- A cover seen in the gap behind a faucet's lever; it hides the nut that clamps the valve.
- Datum: the lever's pivot, on the valve's axis; heights run outward along that axis.
- Body: end face, Ø35 mm, at height -0.5 mm; its edge is rounded by 1 mm, so it is flat out to Ø33 mm.
- Nut: carries a 24 x 2 O-ring on a Ø24.2 mm groove, centred at 0.7 mm. Its corners are Ø26.8 mm up to 7.0 mm, then bevel to Ø23.8 mm at 7.8 mm.
- Lever: rocks 12.5° each way about the pivot and turns 100°. Up to 9.6 mm high, its skirt and rib stay outside a 17 mm sphere; its hub dips to 8.4 mm, within 9.5 mm of the axis.
- No load but handling; splashes; nickel look.
- It must come off for valve changes. 60,000 a year.

The lever rocks about a point, so the cover is a sphere about that point, of 16.5 mm radius. The gap to the lever then stays at least 0.5 mm at every setting.

It carries no load, so it is moulded in ABS and plated with copper and nickel. It opens toward the body without an undercut.

The bore is 27.7 mm, which squeezes the O-ring about 12 %. That friction alone holds the dome. Above the O-ring the bore tapers slightly and clears the nut's corners. The rim is about 2.7 mm thick as a result, and the wall thins to about 1.1 mm at the top.

The top is cut off at 9.1 mm with a 25.6 mm opening, which clears the lever's hub. A notch in the rim, 5 mm wide and 1 mm high, takes a blade to prise the dome off.

The part in CadQuery (millimetres):

```python
"""Dome."""

import math

import cadquery as cq

EDGE = 0.4  # added to the bore's radius at its mouth, to lead the O-ring in
BOSS_L = 43.5
POCKET_FLOOR = 21
PIVOT = 23
DOME_R, DOME_WALL, DOME_BORE, DOME_EYE, DOME_TOP, PRY_NOTCH = 16.5, 1.1, 27.7, 25.6, 9.1, (5, 3, 1)
DOME_BASE = BOSS_L - POCKET_FLOOR - PIVOT

# its bore grips the O-ring
bore = (
    cq.Workplane("XZ")
    .polyline([
        (0, DOME_BASE),
        (DOME_BORE / 2 + EDGE, DOME_BASE),
        (DOME_BORE / 2, DOME_BASE + 0.6),
        (DOME_BORE / 2 - 0.2, DOME_R),
        (0, DOME_R),
    ])
    .close()
    .revolve(360, (0, 0, 0), (0, 1, 0))
    .intersect(cq.Workplane("XY").sphere(DOME_R - DOME_WALL))
)

# a blade prises it off here
notch = (
    cq.Workplane("XY", origin=(0, -DOME_R, DOME_BASE))
    .box(*PRY_NOTCH, centered=(True, True, False))
)

# a sphere about the pivot, on a short straight rim
top_angle = math.asin(DOME_TOP / DOME_R)
dome = (
    cq.Workplane("XZ")
    .moveTo(0, DOME_BASE)
    .lineTo(DOME_R, DOME_BASE)
    .lineTo(DOME_R, 0)
    .threePointArc(
        (DOME_R * math.cos(top_angle / 2), DOME_R * math.sin(top_angle / 2)),
        (DOME_R * math.cos(top_angle), DOME_TOP),
    )
    .lineTo(0, DOME_TOP)
    .close()
    .revolve(360, (0, 0, 0), (0, 1, 0))
    .cut(bore)
    .cut(cq.Workplane("XY", origin=(0, 0, DOME_BASE)).circle(DOME_EYE / 2).extrude(DOME_R))
    .cut(notch)
)

result = dome
```
